- Soft end stop on a robot's lower arm. It works only if the controller lets a joint run past its range.
- Three places, all the same: two for the shoulder's ends and one for the folded elbow.
- Each stands on a flat boss of 30 mm diameter with a central M6 thread. The other link must touch it 23 mm above the boss. At the shoulder's front end it does so with a ledge, whose flat face ends 3.7 mm past the stop's middle on the side toward the shoulder's axis.
- The screw's cap head is 10 mm across and 6 mm high; the other link is painted metal and must not strike it in a normal contact.
- Worst push: the shoulder's peak torque of 1,029 N m at a lever of 162 mm, so 6.4 kN.
- Grease, spatter and workshop dust.
- 4,500 a year.

The stop has to give way and recover, so it is polyurethane of 90 Shore A, which stands grease and wear. The shape is round and simple. Turning it from cast rod needs no mould, and worn ones are easy to replace.

It is 28 mm across, just inside the boss, and 23 mm high as the contact asks. The screw's head sits on a step 10 mm up, in a 12 mm bore. Its top is then 16 mm up, so the rubber can be squeezed by 7 mm, or 30%, before metal meets metal.

The contact face, inside its chamfers, has 377 mm², so 6.4 kN gives 17 MPa if all of it is pressed. The ledge at the shoulder's front end, ending 3.7 mm past the stop's middle, covers only about 235 mm² of it, which makes 27 MPa. The designer of the turret, which carries that ledge, is therefore asked to make its flat face 12 mm longer toward the shoulder's axis. It then ends 15.7 mm past the middle, beyond the stop's edge at 14 mm, and presses the whole face. Even 17 MPa is a hard squeeze for this grade and may use up all of the 7 mm. It has to be tested. Chamfers of 1 mm keep the edges from tearing.

The model, in FreeCAD:

```python
"""Bumper."""

import FreeCAD as App
import Part
from FreeCAD import Vector

CLEAR = {3: 3.4, 4: 4.5, 5: 5.5, 6: 6.6, 8: 9, 10: 11, 16: 18}
BUMPER_D = 28
BUMPER_H = 23
BUMPER_SEAT = 10
SEAT_D = 12
edge = 1

outside = BUMPER_D / 2
seat = SEAT_D / 2
bore = CLEAR[6] / 2

# Half section (r, z); square edges get a lead-in chamfer
section = [
    (outside - edge, 0),
    (outside, edge),
    (outside, BUMPER_H - edge),
    (outside - edge, BUMPER_H),
    (seat + edge, BUMPER_H),
    (seat, BUMPER_H - edge),
    (seat, BUMPER_SEAT),
    (bore + edge, BUMPER_SEAT),
    (bore, BUMPER_SEAT - edge),
    (bore, edge),
    (bore + edge, 0),
]

points = [Vector(r, 0, z) for r, z in section]
profile = Part.Face(Part.makePolygon(points + points[:1]))
piece = profile.revolve(Vector(0, 0, 0), Vector(0, 0, 1), 360)

result = piece
Part.show(result)
```
